A pair of these hangs under a drone's body, one each side, to carry a sliding battery board and a payload plate. For one side, x runs outward from a plane 68 mm from the centreline, y along the aircraft, and z is 0 at the belly. M3 threads in the belly are at x = -8, y = 0 and ±80.5; leg brackets fill the belly between |y| = 24 and 69.5, and the middle beyond x = 12. The board is 2 mm thick, its underside at z = -108, its edge at x = 6.6; it slides in along y and stops against this part at y = 108. An M8 × 1 spring plunger with a 4 mm pin must lock it at y = 0, seated at x = 22.5. The plate hangs from M3 screws at x = 15, y = ±45, with 5.5 mm nuts above. At full thrust each side carries 180 N. It works outdoors; 1,000 a year.

I want one moulding for both sides, so it is symmetrical fore and aft and simply turned round. PA6-GF30 carries the load.

Three posts reach down from the belly, clear of the leg brackets. The middle one is 38 mm wide at the top, and the outer ones start at |y| = 71. Each is a channel with a 3 mm outer skin and cross ribs, open on the inner face, where the mould parts; a single core forms channels, groove and feet.

The track is 216 mm long. Its groove is about 2.5 mm high for the 2 mm board and 7 mm deep, and its mouths flare by 0.5 mm to lead the board in.

A flange runs 19 mm outward under the track for the plate's screws. Ribs 5.6 mm apart keep the nuts from turning, so the screws tighten from below with one key. The plunger has its own boss, threaded after moulding.

CAD program (build123d, mm):

```python
"""Battery holder. Three channel posts and a grooved track; x is outward from its inner face, z up, with 0 at the belly."""

from math import hypot, radians, tan
from build123d import *

DRAFT, FINE_DRAFT = 1, 0.6
COVE, RIB_COVE, CORNER = 0.5, 0.25, 40  # inside radii of mouldings as shares of the wall, between walls and at ribs' roots
M3_CLEAR = 3.4
NUT_AF = 5.5
HOLDER_X, HOLDER_T, HOLDER_WALL, TRACK_HALF, TRACK_LOW, TRACK_H, TRACK_FLANGE = 68, 10, 3, 108, -111, 8.4, 19
POST = ((71, 90), (64, 94))  # from and to along y, at the belly and at the track
WEB = (19, 12)  # half width of the middle post, at the belly and at the track
TRACK_LEAD = (2, 0.5)  # length and flare of the groove's mouths, which lead the board in
SHUT_OFF = 3.5  # the lips of the groove lean at the track's ends, where the mould's halves shut on each other
FOOT_L, FOOT_T, FOOT_SCREW, FEET = 14, 4, -8, (-80.5, 0, 80.5)
KNOB_BOSS_D = 14
KNOB_SEAT = 22.5
TRAY_T = 2
CARRIER_SCREWS = [(s * (HOLDER_X + 15), y) for s in (1, -1) for y in (45, -45)]


def slope(angle):
    return tan(radians(angle))


def facet(points, plane=Plane.XY):
    return plane * Face(Wire.make_polygon([Vector(*p) for p in points]))


def shrunk(points, by):
    """An anticlockwise polygon with its sides moved inward, all by one size or each by its own."""
    lines = []
    for k, (a, b) in enumerate(zip(points, points[1:] + points[:1])):
        length = hypot(b[0] - a[0], b[1] - a[1])
        nx, ny = (b[1] - a[1]) / length, (a[0] - b[0]) / length
        lines.append((nx, ny, nx * a[0] + ny * a[1] - (by[k] if isinstance(by, list) else by)))
    return [((c * e - f * b) / (a * e - b * d), (a * f - d * c) / (a * e - b * d)) for (a, b, c), (d, e, f) in zip(lines[-1:] + lines, lines)]


def tapered(points, wide, narrow, draft=DRAFT, plane=Plane.XY):
    """Two sections of a drafted prism: the polygon at height wide, and what is left of it at height narrow."""
    return [facet(points, plane.offset(wide)), facet(shrunk(points, abs(narrow - wide) * slope(draft)), plane.offset(narrow))]


def oblong(x0, x1, y0, y1):
    return [(x0, y0), (x1, y0), (x1, y1), (x0, y1)]


def peg(d, wide, narrow, at=(0, 0), draft=DRAFT, plane=Plane.XY):
    """A drafted round boss or core pin, d across at height wide."""
    h = abs(narrow - wide)
    base = Plane(origin=(*at, wide), z_dir=(0, 0, narrow - wide))
    return plane * Solid.make_cone(d / 2, d / 2 - h * slope(draft), h, base)


def rod(d, start, end, at=(0, 0), plane=Plane.XY):
    return plane * Solid.make_cylinder(d / 2, abs(end - start), Plane(origin=(*at, min(start, end))))


def corners_of(part, open_side=Plane.XY):
    """The edges where a part's faces meet in a corner, but for those that lie in the plane of its open side."""
    normals = {}
    for face in part.faces():
        for edge in face.edges():
            normals.setdefault(edge, []).append(face.normal_at(edge @ 0.5))
    return [edge for edge, sides in normals.items() if sides[0].get_angle(sides[-1]) > CORNER and abs(open_side.to_local_coords(edge @ 0.5).Z) > 0.01]


def coved(sections, radius, open_side=Plane.XY):
    """A room in a moulding, lofted through its sections, with its corners rounded."""
    with BuildPart(mode=Mode.PRIVATE) as room:
        loft(sections, ruled=True)
        fillet(corners_of(room.part, open_side), radius)
    return room.part


TRACK_TOP = TRACK_LOW + TRACK_H
KNOB_Z = TRACK_LOW + HOLDER_WALL + TRAY_T / 2


def holder_posts():
    (a, b), (c, d) = POST
    low = TRACK_TOP - 1
    return [[(c, low), (d, low), (b, 0), (a, 0)], [(-d, low), (-c, low), (-a, 0), (-b, 0)], [(-WEB[1], low), (WEB[1], low), (WEB[0], 0), (-WEB[0], 0)]]


def track_sections():
    """The track at its inner face, at the floor of its groove and at its outer face."""
    outline, skin = oblong(-TRACK_HALF, TRACK_HALF, TRACK_LOW, TRACK_TOP), HOLDER_T - HOLDER_WALL
    lean = skin * (slope(FINE_DRAFT) - slope(SHUT_OFF))
    return [facet(shrunk(outline, [0, lean, 0, lean]), Plane.YZ), *(facet(shrunk(outline, x * slope(FINE_DRAFT)), Plane.YZ.offset(x)) for x in (skin, HOLDER_T))]


def track_groove():
    low, top, (length, flare) = TRACK_LOW + HOLDER_WALL - 0.05, TRACK_TOP - HOLDER_WALL + 0.1, TRACK_LEAD
    mouth = [(TRACK_HALF - length, low), (TRACK_HALF + length, low - 2 * flare), (TRACK_HALF + length, top + 2 * flare), (TRACK_HALF - length, top)]
    return tapered(mirrored(mouth), 0, HOLDER_T - HOLDER_WALL, FINE_DRAFT, Plane.YZ)


def knob_core():
    return peg(6.8, 0, KNOB_SEAT, (0, KNOB_Z), FINE_DRAFT, Plane.YZ)


def mirrored(right):
    return right + [(-x, y) for x, y in right[::-1]]


drilled = True

lip, skin = TRACK_LOW + HOLDER_WALL, HOLDER_T - HOLDER_WALL
with BuildPart() as holder:
    loft(track_sections(), ruled=True)
    loft(tapered(oblong(-TRACK_HALF, TRACK_HALF, TRACK_LOW, lip + 0.3), 0, TRACK_FLANGE, FINE_DRAFT, Plane.YZ), ruled=True)
    fillet(holder.edges().sort_by_distance((HOLDER_T, 0, lip))[0], COVE * HOLDER_WALL)
    for post in holder_posts():
        loft(tapered(post, 0, HOLDER_T, FINE_DRAFT, Plane.YZ), ruled=True)
        loft(tapered(oblong(post[3][0], post[2][0], -FOOT_T, 0), 0, -FOOT_L, FINE_DRAFT, Plane.YZ), ruled=True)
    fillet([holder.edges().sort_by_distance((HOLDER_T / 2, y, TRACK_TOP))[0] for post in holder_posts() for y, _ in post[:2]], COVE * HOLDER_WALL)
    add([coved(tapered(shrunk(post, [1.2, 2.5, FOOT_T, 2.5]), 0, skin, DRAFT, Plane.YZ), COVE * HOLDER_WALL, Plane.YZ) for post in holder_posts()], mode=Mode.SUBTRACT)
    with BuildPart():  # cross ribs
        for post in holder_posts():
            for z in (-28, -54, -80):
                f = z / post[0][1]
                y0, y1 = (post[top][0] + (post[low][0] - post[top][0]) * f for top, low in ((3, 0), (2, 1)))
                loft(tapered(oblong(y0 + 1.2, y1 - 1.2, z - 1, z + 1), skin + 0.5, 0, DRAFT, Plane.YZ), ruled=True)
    fillet(holder.edges(Select.NEW).filter_by_position(Axis.X, 1, HOLDER_T), RIB_COVE * HOLDER_WALL)
    for y in [y + s * (NUT_AF / 2 + 1.05) for x, y in CARRIER_SCREWS if x > 0 for s in (1, -1)]:  # ribs keep the payload plate's nuts from turning
        loft(tapered(oblong(y - 1, y + 1, lip - 1, lip + 3), HOLDER_T - 1, TRACK_FLANGE, FINE_DRAFT, Plane.YZ), ruled=True)
    add(peg(KNOB_BOSS_D, 0, KNOB_SEAT, (0, KNOB_Z), FINE_DRAFT, Plane.YZ))
    loft(track_groove(), ruled=True, mode=Mode.SUBTRACT)
    add(knob_core(), mode=Mode.SUBTRACT)
    if drilled:
        add(rod(8, 0, KNOB_SEAT, (0, KNOB_Z), Plane.YZ), mode=Mode.SUBTRACT)  # M8 x 1 for the index plunger
        add([rod(M3_CLEAR, -FOOT_T, 0, (FOOT_SCREW, y)) for y in FEET], mode=Mode.SUBTRACT)
        add([rod(M3_CLEAR, TRACK_LOW, lip + 0.5, (x - HOLDER_X, y)) for x, y in CARRIER_SCREWS if x > 0], mode=Mode.SUBTRACT)

result = holder.part
```
